- Job: the front half of a raised oval cheek on the side of a pool cleaner's head. It covers a screw boss and carries half of a decorative insert.
- Datum: the oval's centre on the seam; distances run forward along the oval's long axis, and y out from the head's middle plane.
- Front shell (ABS): flank at y = 32 to 34.5. Two 3 mm holes, 56 mm forward on the axis, and 7 mm forward and 12 mm above it.
- Rear half of the cheek: meets at the seam. Its half height falls from 27.5 mm at y = 26 to 17.5 mm at y = 41.
- Valve boss: 12 mm forward, end at y = 37.1, takes a 3.5 mm screw from outside.
- Insert: 86 x 32 mm oval, seated at y = 39.7. Two hooks, 7 mm wide, 20 mm forward, catch 8 mm above and below the axis.
- Load: 25 N, half of a 50 N haul on the hose.
- Pool water and sun; 30,000 a year.

The cheek must be hollow to take the boss and the hooks. Moulded in one with the front shell, that hollow would trap the shell's core, so the cheek is a separate ABS moulding, cemented on.

Its back is cut to the flank's own surface, which gives the cement an even joint. Two 3 mm pegs enter the flank's holes. One would place the cheek but let it turn; the second clocks it, so its outline meets the rear half at the seam.

The recess is 0.25 mm larger than the insert all round. Its floor is 2.4 mm thick at the seam and rests on the valve's boss, so the screw clamps the floor without bending it. The screw hole is 3.9 mm. Two slots, 7.8 x 2.2 mm, let the hooks through to catch behind the floor. The seam face has 1 degree of draft.

The part in FreeCAD (millimetres):

```python
"""Far cheek. The half of the cheek that lies ahead of the seam.
x (or u) runs backward along the oval's long axis, z (or v) up across it, and the oval's centre on the seam lies at x = 60, z = 0.
Only the flank is drawn in the cleaner's level frame; AXIS is the place of the cheek's frame in that one."""

import math
import FreeCAD as App
import Part
from FreeCAD import Vector

DRAFT = 1
SLOPE, AXIS_Z = 20, 86
AXIS = App.Placement(Vector(0, 0, AXIS_Z), App.Rotation(Vector(0, 1, 0), -SLOPE))
SEAM_U = 60
FLANK = [(-100, 35), (-30, 36), (40, 35), (120, 32), (200, 28)]  # x, half width at FLANK_Z
FLANK_Z, FLANK_TOP, FLANK_LEAN = 27, 177, 4
OVAL_V = 0
CHEEK = [(26, 76, 27.5), (33, 73, 25), (37, 68, 22.5), (39.5, 59, 20), (41, 46, 17.5)]  # y, half length, half height
CHEEK_ROOM = [(24, 74, 25.5), (31, 71, 23), (35, 65, 20.3), (37.4, 55, 17)]
CHEEK_IN, CHEEK_DRAFT = 37.3, 0.6  # the hollow's flat roof at the seam
OVAL_A = 43
OVAL_B = 16
OVAL_Y = 39.7
OVAL_PLAY = 0.25
HOOK_U = 20
HOOK_V = 8
HOOK_W = 7
HOOK_T = 1
HOOK_BARB = 0.6
CHEEK_PEGS = [(4, 0), (53, 12)]
PEG_D = 3
CHEEK_PEG_Y = 30.5
SIDE_SCREW_U = 12  # each side of the seam, under the oval inserts
CLEAR_D = 3.9


def lean(depth, angle=DRAFT):
    return depth * math.tan(math.radians(angle))


def prism(points):
    """An outline in x and y, extruded 40 each way along z."""
    corners = [Vector(x, y, -40) for x, y in points]
    return Part.Face(Part.makePolygon(corners + corners[:1])).extrude(Vector(0, 0, 80))


def post(at, d, y0, y1, angle=DRAFT):
    """A drafted pin across the cleaner: d at y0, narrowing toward y1."""
    height = abs(y1 - y0)
    return Part.makeCone(d / 2, d / 2 - lean(height, angle), height, Vector(at[0], y0, at[1]), Vector(0, y1 - y0, 0))


def flank():
    """The cleaner's body from its middle plane out to the flank, in the level frame."""
    far = [Vector(x, y, FLANK_Z) for x, y in FLANK]
    curve = Part.BSplineCurve()
    curve.interpolate(far)
    rest = Part.makePolygon([far[-1], Vector(far[-1].x, 0, FLANK_Z), Vector(far[0].x, 0, FLANK_Z), far[0]])
    face = Part.Face(Part.Wire([curve.toShape()] + rest.Edges))
    return face.extrude(Vector(0, -FLANK_LEAN, FLANK_TOP - FLANK_Z))


def oval(rows):
    """An oval body on the cheek's side of the head."""
    wires = []
    for y, a, b in rows:
        ellipse = Part.Ellipse(Vector(SEAM_U + a, y, OVAL_V), Vector(SEAM_U, y, OVAL_V + b), Vector(SEAM_U, y, OVAL_V))
        wires.append(Part.Wire([ellipse.toShape()]))
    return Part.makeLoft(wires, True, False, False, 8)


def raised_cheek():
    """The raised cheek, with the recess for the oval insert."""
    a, b = OVAL_A + OVAL_PLAY, OVAL_B + OVAL_PLAY
    return oval(CHEEK).cut(oval([(OVAL_Y, a, b), (OVAL_Y + 3, a + lean(3, 3), b + lean(3, 3))]))


def cheek_in(distance):
    return CHEEK_IN - lean(distance, CHEEK_DRAFT)


def cheek_room():
    roof = [(SEAM_U + u, cheek_in(abs(u))) for u in (90, 0, -90)]
    return oval(CHEEK_ROOM).common(prism(roof + [(SEAM_U - 90, 0), (SEAM_U + 90, 0)]))


def cheek_holes(way):
    """A screw hole and two slots for the insert's hooks, ahead of the seam (-1) or behind it (1)."""
    slot = HOOK_T + HOOK_BARB + 0.6
    y = cheek_in(2 * HOOK_U)
    depth = OVAL_Y + 1 - y  # ends in the open recess
    holes = [Part.makeCylinder(CLEAR_D / 2, depth, Vector(SEAM_U + way * SIDE_SCREW_U, y, OVAL_V), Vector(0, 1, 0))]
    width = HOOK_W + 0.8
    for s in (-1, 1):
        v = OVAL_V + s * (2 * HOOK_V - slot + 0.1) / 2
        holes.append(Part.makeBox(width, depth, slot, Vector(SEAM_U + way * HOOK_U - width / 2, y, v - slot / 2)))
    return holes


def cheek_end(y):
    """x of the seam at y, with draft."""
    return SEAM_U - lean(y - CHEEK_PEG_Y)


# the front shell's core could not leave the cheek's hollow, so the cheek is moulded apart and cemented on
cheek = raised_cheek().cut(cheek_room())
for hole in cheek_holes(-1):
    cheek = cheek.cut(hole)
cheek = cheek.cut(prism([(cheek_end(0), 0), (SEAM_U + 90, 0), (SEAM_U + 90, 50), (cheek_end(50), 50)]))
cheek = cheek.cut(flank().transformed(AXIS.inverse().toMatrix()))
cheek = cheek.multiFuse([post(at, PEG_D, CHEEK_IN + 0.5, CHEEK_PEG_Y, 0.5) for at in CHEEK_PEGS])

result = cheek.removeSplitter()
Part.show(result)
```
